This piece joins the motor tube of a thruster's pressure housing to the cup that closes it aft, and carries the gear. Positions run aft from the motor tube's end face; angles start at the top.

- Tube: 83 outside, 66 bore, six M3 threads on radius 37.5 at 30° and every 60°.
- Barrier cup at 31: flange 64, pilot bore 44 and 6.4 deep, then 37 bore. Six M3 screws on radius 27, same angles.
- Two 15 × 32 × 9 bearings on the axis, at 14 to 23 and 51 to 60.
- Ring gear and cover, 58 across, from 3 aft to 15 forward. Three M3 screws on radius 26 at 60°, 180°, 300°; 3 mm dowel at 120°. The turning 40 mm carrier reaches 9 aft.
- Test plug at the top, at 6.6: M3, O-ring for a 5 mm bore.

It sees 85 bar of seawater, 400 N thrust and 10 N m from the ring gear. We need 150 a year.

The piece must seal two joints and keep gear and bearings on one axis. I turn it from 6061-T6 bar and anodise it. Spigot, gear seat and 32 mm bearing bore are cut in one chucking.

The 65.89 mm spigot enters the tube by 15 mm and has two grooves, each 1.6 mm deep below the tube's bore, which squeeze 2 mm O-rings by 20 %. One such groove seals the barrier's pilot.

A nose of 36.4 mm reaches into the cup's 37 mm bore and carries the aft bearing, with 2.2 mm of wall around it. Both bearings sit between a 28 mm shoulder and a circlip groove at 14 mm. A 44 mm recess clears the carrier.

The outside curves from 83 to 62.5 mm. Six pockets, 6.5 mm wide, sink the tube's screw heads to 3.5 mm from the joint. The test port has a reamed 5 mm bore with a 60° lead-in for its O-ring.

The part in CadQuery (millimetres):

```python
"""Cone: z = 0 on the motor tube's end face and z points forward, so positions aft of it are negative; x points to the top."""

import math
import cadquery as cq

COATED_FIT = 0.08  # comes off a spigot where it or its bore keeps its anodising
CONE_FIT = 0.11
M3_CLEAR, M3_POCKET = 3.4, 6
GROOVE_WIDTH = 2.7
GROOVE_DEPTH = 1.6
SIX = [30 + 60 * k for k in range(6)]
TUBE_D = 83
CONE_SEAT = 66
CONE_SCREW_R = 37.5
TAP_DEPTH = 8  # blind M3 threads
GEAR_X = -3
RING_D = 58
GEAR_SCREW_R, GEAR_SCREWS, GEAR_DOWEL = 26, [60, 180, 300], 120
PIN_PRESS = 0.02
CARRIER_ROOM = 44
OUTPUT_BEARING = (15, 32, 9, 20.4)
OUTPUT_BEARINGS_X = [-60, -23]
CLIP_X, CLIP_GROOVE_D, CLIP_GROOVE = OUTPUT_BEARINGS_X[1] + OUTPUT_BEARING[2], 33.7, 1.3  # DIN 472, 32 x 1.2
CONE_LENGTH, CONE_SMALL_D, CONE_CURVE = 31, 62.5, 150
CONE_POCKET_X = -3.5
CONE_SPIGOT, CONE_GROOVES = 15, [3.5, 8.7]
BARRIER_PILOT, PILOT_LENGTH, PILOT_GROOVE = 44, 6, -35.5
NOSE_D, NOSE_X = 36.4, OUTPUT_BEARINGS_X[0] - 2
BARRIER_SCREW_R, BARRIER_TAP_DEPTH = 27, 9
PORT_X, PORT_D = -6.6, 5
PORT_FLOOR_R, PORT_TAP_DEPTH = 33.5, 6.5
PORT_MOUTH, PORT_BORE, PORT_LEAD_IN = 6, 4.5, 60  # a countersink squeezes the O-ring into the reamed bore
PORT_DRILL, PORT_UNREAMED = 4.8, 0.5


def polar(radius, angle):
    return radius * math.cos(math.radians(angle)), radius * math.sin(math.radians(angle))


def circle_of(radius, angles, z=0):
    return [(*polar(radius, angle), z) for angle in angles]


def groove(start, end, inner, outer):
    return cq.Workplane("XY", origin=(0, 0, start)).circle(outer / 2).circle(inner / 2).extrude(end - start)


def ring_groove(start, bore):
    """The groove for an O-ring that seals in that bore."""
    return groove(start, start + GROOVE_WIDTH, bore - 2 * GROOVE_DEPTH, bore)


def blind_hole(d, depth, tap=0):
    """A blind hole from z = 0 down, with the drill's point; a tapped one is drilled three pitches past its thread."""
    pitch = {0: 0, 3: 0.5}[tap]
    core, floor = (d - pitch) / 2, -depth - 3 * pitch
    rows = [(0, 0), (d / 2, 0), (d / 2, -depth), *([(core, -depth), (core, floor)] if tap else []), (0, floor - core * math.tan(math.radians(20)))]
    return cq.Workplane("XZ").polyline(rows).close().revolve(360, (0, 0), (0, 1))


def port_bore():
    """The test port about its own axis: core hole, thread, seal bore, lead-in and mouth, from the inside outward."""
    lead_in = (PORT_MOUTH - PORT_D) / 2 / math.tan(math.radians(PORT_LEAD_IN / 2))
    return (
        cq.Workplane("XZ", origin=(PORT_FLOOR_R, 0, PORT_X))
        .polyline([
            (20 - PORT_FLOOR_R, 0), (20 - PORT_FLOOR_R, 1.25), (-PORT_TAP_DEPTH, 1.25), (-PORT_TAP_DEPTH, 1.5), (0, 1.5),
            (0, PORT_DRILL / 2), (PORT_UNREAMED, PORT_DRILL / 2), (PORT_UNREAMED, PORT_D / 2), (PORT_BORE, PORT_D / 2),
            (PORT_BORE + lead_in, PORT_MOUTH / 2), (10, PORT_MOUTH / 2), (10, 0)])
        .close()
        .revolve(360, (0, 0), (1, 0))
    )


pilot_r = (BARRIER_PILOT - COATED_FIT) / 2
pilot_end = -CONE_LENGTH - PILOT_LENGTH
spigot_r = (CONE_SEAT - CONE_FIT) / 2
bearing_r = OUTPUT_BEARING[1] / 2

outside = (
    cq.Workplane("XZ")
    .moveTo(0, NOSE_X)
    .lineTo(NOSE_D / 2 - 0.5, NOSE_X)
    .lineTo(NOSE_D / 2, NOSE_X + 0.5)
    .lineTo(NOSE_D / 2, pilot_end)
    .lineTo(pilot_r - 0.6, pilot_end)
    .lineTo(pilot_r, pilot_end + 0.6)
    .lineTo(pilot_r, -CONE_LENGTH)
    .lineTo(CONE_SMALL_D / 2, -CONE_LENGTH)
    .radiusArc((TUBE_D / 2, -0.3), -CONE_CURVE)
    .lineTo(TUBE_D / 2, 0)
    .lineTo(spigot_r, 0)
    .lineTo(spigot_r, CONE_SPIGOT - 0.8)
    .lineTo(spigot_r - 0.8, CONE_SPIGOT)
    .lineTo(0, CONE_SPIGOT)
    .close()
    .revolve(360, (0, 0), (0, 1))
)
bore = (
    cq.Workplane("XZ")
    .polyline([
        (0, NOSE_X), (14, NOSE_X), (14, OUTPUT_BEARINGS_X[0]), (bearing_r, OUTPUT_BEARINGS_X[0]),
        (bearing_r, -10 - 0.5), (bearing_r + 0.5, -10), (CARRIER_ROOM / 2, -10), (CARRIER_ROOM / 2, GEAR_X),
        (RING_D / 2, GEAR_X), (RING_D / 2, CONE_SPIGOT - 0.5), (RING_D / 2 + 0.5, CONE_SPIGOT), (0, CONE_SPIGOT)])
    .close()
    .revolve(360, (0, 0), (0, 1))
)

cone = outside.cut(bore)
for z in CONE_GROOVES:
    cone = cone.cut(ring_groove(z, CONE_SEAT))
cone = cone.cut(ring_groove(PILOT_GROOVE, BARRIER_PILOT))
cone = cone.cut(groove(CLIP_X, CLIP_X + CLIP_GROOVE, 30, CLIP_GROOVE_D))

# scalloped screw pockets
screws = cq.Workplane("XY", origin=(0, 0, CONE_POCKET_X)).pushPoints(circle_of(CONE_SCREW_R, SIX))
cone = cone.cut(screws.circle(M3_POCKET / 2 + 0.25).extrude(-CONE_LENGTH, combine=False))
cone = cone.cut(screws.circle(M3_CLEAR / 2).extrude(-CONE_POCKET_X, both=True, combine=False))

barrier_hole = blind_hole(3, BARRIER_TAP_DEPTH, tap=3).rotate((0, 0, 0), (1, 0, 0), 180)
for place in circle_of(BARRIER_SCREW_R, SIX, -CONE_LENGTH):
    cone = cone.cut(barrier_hole.translate(place))
gear_hole = blind_hole(3, TAP_DEPTH + 0.5, tap=3)
for place in circle_of(GEAR_SCREW_R, GEAR_SCREWS, GEAR_X):
    cone = cone.cut(gear_hole.translate(place))
cone = cone.cut(blind_hole(3 - PIN_PRESS, 6).translate((*polar(GEAR_SCREW_R, GEAR_DOWEL), GEAR_X)))

cone = cone.cut(port_bore())  # vacuum test port

result = cone
```
